At each end of a desk's case, the outer edge of a 19 mm plywood panel shows between two round legs and has to be covered. The legs' axes are 634 mm apart and lie 3 mm outside the panel's bare edge. At the panel's underside the legs are 47.4 mm in diameter, and they grow slimmer above. The cover may not stand out past the legs, which reach 26 mm from the bare edge. It carries no load, but it is handled when the desk is moved and must take the same stain as the oak around it. The legs are fitted afterwards, from the side, and must not bind on it. Each desk has two of these edges, which makes 600 covers a year.

Oak takes stain like its neighbours and stands knocks better than a veneer edge, so the cover is a solid strip, 3 mm thick and 19 mm wide. That thickness brings its face onto the line between the legs' axes. There the hollowed ends meet the face squarely and have no feather edge to break off.

Each end is coped to a radius of 23.9 mm, 0.2 mm more than the leg at its thickest point on this edge. About 586 mm of strip is left between the copes.

The strip is sawn about 1 mm oversize, glued to the panel and routed flush with it, so its width always matches the sheet. The two outer long edges then get 1 mm chamfers, which are kinder to hands and hold lacquer better than sharp corners.

The model, in CadQuery:

```python
"""Bottom end lipping."""

import cadquery as cq

DEPTH = 699
HEIGHT = 787
CASE_PROUD, PULL_REACH = 6, 34  # the case ahead of the legs' axes, and the pulls ahead of the case
FRONT = -1
REAR = 1
ENDS = (FRONT, REAR)
FIT = 0.2
EASE = 1
SWELL_D, APEX_D = 50, 51
LEG_Y = (DEPTH - SWELL_D / 2 - CASE_PROUD - PULL_REACH) / 2
LEG_TOP_D = 40
FOOT_D = 37
SWELL_Z = 400
PAD_H = 3
PANEL = 19
CASE_H = 267
LIP = 3
CASE_Z, UNDER_TOP = HEIGHT - CASE_H, HEIGHT - PANEL


def leg_r(z):
    """Radius of a leg on its upper or lower taper."""
    end_z, end_d = (UNDER_TOP, LEG_TOP_D) if z > SWELL_Z else (PAD_H, FOOT_D)
    return (APEX_D + (end_d - APEX_D) * (z - SWELL_Z) / (end_z - SWELL_Z)) / 2


def cope_r(z):
    """Radius of the corner that a panel at this height leaves for a leg."""
    return leg_r(z) + FIT


width = PANEL
start = -LEG_Y
end = LEG_Y
legs = [(end * LEG_Y, -LIP) for end in ENDS]
z = CASE_Z

strip = (
    cq.Workplane("XY", origin=(0, -LIP, 0))
    .box(end - start, LIP, width, centered=(True, False, True))
    .edges("|X and <Y")
    .chamfer(EASE)
)
copes = cq.Workplane("XY").pushPoints(legs).circle(cope_r(z)).extrude(width / 2, both=True)

result = strip.cut(copes)
```
